Two of these span the wheel box of a drive unit. Each carries two suspension springs and ties the side plates together. We need 800 a year.

Datum: the bar's mid-length, at the ledges it lies on.
- Ledges: one in each side plate, from 93.5 to 104.5 mm out. Their flat reaches at least 12.5 mm to one side of the bar's line and 14.5 mm to the other.
- From below, at 99 mm out, each ledge offers a 5 mm dowel standing 10 mm up, and two M5 screws 7.5 mm either side of it, reaching 10 mm up.
- Spring guides: 55 mm either side of the middle, their flanges 25 mm above the datum, each with a foot 8.04 mm across and 10 mm long to be pressed in.

Each spring pushes down with 2.45 kN at full load, and up to about 4.75 kN when the suspension hits its stops. The side plates pull outward on the dowels with 1.3 kN.

The bar is a beam with its loads 44 mm inside its supports: 2450 N x 44 mm is 108 N m all along the middle. The spring guides fix its height at 25 mm, and the ledge's flat has room for 25 mm of width, so standard square bar fits.

The weakest section is at a guide's 8 mm hole, where 17 mm of width is left. Bending gives 61 MPa there, or about 73 MPa with the dowels' pull. Hitting the stops gives about twice the bending stress, still well within 6061-T6. Steel would only add mass.

The bar is sawn and milled to 208.6 mm, 0.2 mm short of each ledge's back. The reamed 5 mm holes, 11 mm deep, take the tie force on the dowels. The M5 threads, 12 mm deep, only hold the bar down. The guide holes go right through and have a lead-in for pressing.

The model, in build123d:

```python
"""Cross bar. Carries two springs and lies on a ledge in each side plate. Its dowels tie the plates together; its screws only keep it down.
Y runs along the bar, and z = 0 is its top face, 25 mm above the brief's datum; the ledges are at z = -25."""

from build123d import *

PITCH = {3: 0.5, 4: 0.7, 5: 0.8, 6: 1.0}
LEAD_IN = 0.5
SIDE_Y = 108.5
SIDE_T = 15
INNER_Y = SIDE_Y - SIDE_T
POCKET_DEPTH = 11
POST_Y = 55
GUIDE_FOOT_D = 8
BAR_W, BAR_T, BAR_SCREW_PITCH, BAR_DOWEL_D, BAR_DOWEL_DEPTH = 25, 25, 15, 5, 11
BAR_L = 2 * (INNER_Y + POCKET_DEPTH - 0.2)
BAR_SCREW_Y = INNER_Y + POCKET_DEPTH / 2
BAR_SCREWS = [(x, y) for y in (-BAR_SCREW_Y, BAR_SCREW_Y) for x in (-BAR_SCREW_PITCH / 2, BAR_SCREW_PITCH / 2)]
BAR_DOWELS = [(0, -BAR_SCREW_Y), (0, BAR_SCREW_Y)]
THREAD_L = {"post": 11, "deck": 12, "bar": 12, "cover": 7.5, "case": 10, "motor": 11, "clamp": 6, "spindle": 9.5, "rim": 14, "flange": 7.5}
DOWN = (Align.CENTER, Align.CENTER, Align.MAX)


def drilled(d, depth):
    """A blind hole, down from each current location."""
    Cylinder(d / 2, depth, align=DOWN, mode=Mode.SUBTRACT)


def tapped(d, depth):
    """A blind thread, drilled three pitches deeper."""
    drilled(d, depth)
    drilled(d - PITCH[d], depth + 3 * PITCH[d])


def lead_in(d, size=LEAD_IN):
    Cone(d / 2, d / 2 + size, size, align=DOWN, mode=Mode.SUBTRACT)


def below(places, z):
    return Locations(*[Location((x, y, z), (180, 0, 0)) for x, y in places])


with BuildPart() as bar:
    Box(BAR_W, BAR_L, BAR_T, align=DOWN)
    with below(BAR_SCREWS, -BAR_T):
        tapped(5, THREAD_L["bar"])
    with below(BAR_DOWELS, -BAR_T):
        drilled(BAR_DOWEL_D, BAR_DOWEL_DEPTH)
    with Locations((0, -POST_Y), (0, POST_Y)):
        Hole(GUIDE_FOOT_D / 2)
        lead_in(GUIDE_FOOT_D)

result = bar.part
```
